When the valve is opened, its stem nut is pulled down with up to 10.3 kN, and this ring has to hold it up on top of the fixed hub. Take the shoulder of the stem nut's 39.92 mm journal as zero. An M38 x 1.5 right-hand male thread rises from it to 8 mm, its first 2.5 mm relieved. Just below zero lies a loose bronze washer, 40.5 x 47 mm, in a 48 mm recess whose rim stands at 1.7 mm. A handwheel's washer must rest on the ring at 8 mm. The ring turns with the stem nut, anticlockwise to open, and mustn't work loose; a fitter has to be able to remove it. It is greased below and wet above. The yearly need is 1,500.

The ring is turned from hollow brass bar, with its bearing face and thread cut in one chucking so that the face runs square.

It is 47 mm across, which covers the whole washer and leaves 0.5 mm a side in the recess. Past the relief 5.5 mm of thread engages. With 60 % of that cylinder in shear, pi x 38 x 5.5 x 0.6 = 394 mm² carries 10.3 kN at 26 MPa.

It is screwed hard against the journal's shoulder. As the valve opens, the washer's drag turns the ring clockwise on its right-hand thread, which tightens it, so it has no other lock.

Two 3 mm holes in the rim take a hook spanner. They lie 5 mm up, clear of the recess, and are 2.5 mm deep, which leaves 2 mm of metal to the thread.

The part in CadQuery (millimetres):

```python
"""Thrust nut."""

import cadquery as cq

NUT_CHAMFER = 0.5
COLLAR_D = 47
RING_THREAD, RING_H = 38, 8  # M38 x 1.5 thrust nut: it carries the opening thrust, whose drag tightens it on the journal's shoulder
PEG_D, PEG_DEEP, PEG_Z = 3, 2.5, 5  # two holes in its rim for a hook spanner

nut = (
    cq.Workplane("XY")
    .circle(COLLAR_D / 2)
    .extrude(RING_H)
    .edges("%CIRCLE")
    .chamfer(NUT_CHAMFER / 2)
    .faces(">Z")
    .workplane()
    .hole(RING_THREAD)
)

# the peg runs out past the rim
peg = (
    cq.Workplane("YZ", origin=(COLLAR_D / 2 - PEG_DEEP, 0, PEG_Z))
    .circle(PEG_D / 2)
    .extrude(2 * PEG_DEEP)
)

result = nut.cut(peg).cut(peg.mirror("YZ"))
```
